This fitting joins a drone's right-hand outer boom to its fork, and lets it fold 45 degrees to the right. Take the fork's end face and the boom's axis as datum, looking outwards. The fork has a slot 24 mm high and 22 mm deep, centred on the axis. In it, 5 mm behind the face, stand a 5 mm pivot screw 12.5 mm to the right and a 5 mm lock pin 12.5 mm to the left. The pin's tip lifts from 16 to 6 mm below the axis, and must also hold the boom folded. Two bushes, 7 mm with 1 mm flanges, carry the pivot. The boom starts 18 mm out, is 35 x 50 mm outside with 10 mm corner flats, and 32 x 47 mm inside. Four straps along those flats take M3 screws 10 mm out. Leads with 20 x 7 mm plugs pass through. Lift bends the joint with 25 N m. 150 a year.

One piece must hold the pivot, lock and boom in line, so I mill it from 6061-T6. An 18 mm collar, 41 x 54 mm, has its corners cut so that its flats lie level with the boom's and the straps run straight across. Behind it a hollow spigot, 20 mm long with a 1.4 mm wall, is bonded into the boom with 0.1 mm for glue.

The pivot lug is 21.8 mm high. With two 1 mm flanges it fills the 24 mm slot but for 0.1 mm a side. The lock finger is 5 mm thick and lies low in the slot once fitted (the piece is drawn upside down), so the raised pin clears it by 0.9 mm. Open, the pin stands in its reamed hole. During the fold it rides along the finger, and at 45 degrees it drops behind the rounded end. The pin's path curves inwards, so I taper the outer edge away.

A 13 x 41 mm window in the 3 mm end wall passes the plugs.

The part in build123d (millimetres):

```python
"""Right fold fitting."""

import math
from build123d import *

BOOM_W, BOOM_H, BOOM_FLAT, BOOM_R = 35, 50, 10, 3
BOOM_WALL = 1.5
BOND = 0.1  # glue line and sliding room in the booms
SPIGOT_L = 20
FORK_W = 41
FORK_H = 54
WINDOW_H = 24
PIN_BACK, PIN_SIDE = 5, 12.5  # pivot and lock, from the collar and from the centre line
LOCK_D = 5
FINGER_L, FINGER_T, FINGER_R, FINGER_TAPER = 21.5, 5, 2, (11.5, 7)
COLLAR_L, COLLAR_FLAT = 18, 15
COLLAR_WALL = 3
FITTING_WALL = 1.4
FITTING_R = 8.5
FITTING_WINDOW = (41, 13)
LUG_R = 6
LUG_PLAY = 0.1
BUSH_OD = 7
BUSH_FLANGE = 1
SPLICE_FROM = 2
SPLICE_HOLE = 8
FINGER_Z = LUG_PLAY - WINDOW_H / 2  # of its underside
BOTH = (1, -1)
DOWN = (Align.CENTER, Align.CENTER, Align.MAX)
SPLICE_HOLES = [((SPLICE_FROM + SPLICE_HOLE, s * (BOOM_W - BOOM_FLAT) / 2, t * (BOOM_H - BOOM_FLAT) / 2), (0, s, t)) for s in BOTH for t in BOTH]


def octagon(width, height, flat, radius=0):
    with BuildSketch() as section:
        Rectangle(width, height)
        chamfer(section.vertices(), flat)
        if radius:
            fillet(section.vertices(), radius)
    return section.sketch


def boom_section(inset=0, radius=None):
    return octagon(BOOM_W - 2 * inset, BOOM_H - 2 * inset, BOOM_FLAT - inset * (2 - math.sqrt(2)), radius or BOOM_R - inset)


def drill(holes, d, depth, point=False):
    """Drills the piece that is being built; a blind hole ends in the drill's point."""
    for at, out in holes:
        with Locations(Plane(at, z_dir=out)):
            Cylinder(d / 2, depth, align=DOWN, mode=Mode.SUBTRACT)
        if point:
            with Locations(Plane(at, z_dir=out).offset(-depth)):
                Cone(0, d / 2, 0.3 * d, align=DOWN, mode=Mode.SUBTRACT)


def upright(points, z):
    return [((x, y, z), (0, 0, 1)) for x, y in points]


PIVOT_LUG = WINDOW_H - 2 * (LUG_PLAY + BUSH_FLANGE)


def fitting_room(grip=0):
    return boom_section(BOOM_WALL + BOND + FITTING_WALL - grip, FITTING_R + grip)


def collar():
    """What all boom fittings share: the collar, the spigot that is bonded into the boom, and the way for the leads."""
    with BuildPart() as fitting:
        extrude(Plane.YZ * octagon(FORK_W, FORK_H, COLLAR_FLAT), COLLAR_L)
        extrude(Plane.YZ.offset(COLLAR_L) * boom_section(BOOM_WALL + BOND), SPIGOT_L)
        chamfer(fitting.faces().sort_by(Axis.X)[-1].edges(), 0.5)
        extrude(Plane.YZ.offset(COLLAR_WALL) * fitting_room(), COLLAR_L + SPIGOT_L, mode=Mode.SUBTRACT)
        with BuildSketch(Plane.YZ):
            SlotOverall(*FITTING_WINDOW, rotation=90)
        extrude(amount=COLLAR_WALL, mode=Mode.SUBTRACT)
        drill(SPLICE_HOLES, 3, 6)
    return fitting.part


def lug_plan(side):
    with BuildSketch() as plan:
        with Locations((-PIN_BACK, side * PIN_SIDE)):
            Circle(LUG_R)
            Rectangle(PIN_BACK, 2 * LUG_R, align=(Align.MIN, Align.CENTER))
    return plan.sketch


def finger_plan():
    inner, outer = LUG_R - PIN_SIDE, -LUG_R - PIN_SIDE
    with BuildSketch() as plan:
        Polygon((0, inner), (-FINGER_L, inner), (-FINGER_L, outer + FINGER_TAPER[1]), (FINGER_TAPER[0] - FINGER_L, outer), (0, outer), align=None)
        fillet(plan.vertices().filter_by(lambda v: v.X < 0), FINGER_R)
    return plan.sketch


def make_left_fold_fitting():
    """Open, the lock pin stands in the finger's hole. It rides on the finger during the fold, and drops behind its end at the stop."""
    with BuildPart() as fitting:
        add(collar())
        extrude(lug_plan(1), PIVOT_LUG / 2, both=True)
        extrude(Plane.XY.offset(FINGER_Z) * finger_plan(), FINGER_T)
        drill(upright([(-PIN_BACK, PIN_SIDE)], WINDOW_H / 2), BUSH_OD, WINDOW_H)  # H7, for the two bushes
        drill(upright([(-PIN_BACK, -PIN_SIDE)], WINDOW_H / 2), LOCK_D, WINDOW_H)  # H7
    return fitting.part


with BuildPart() as fitting:
    add(make_left_fold_fitting())
    mirror(about=Plane.XY, mode=Mode.REPLACE)

result = fitting.part
```
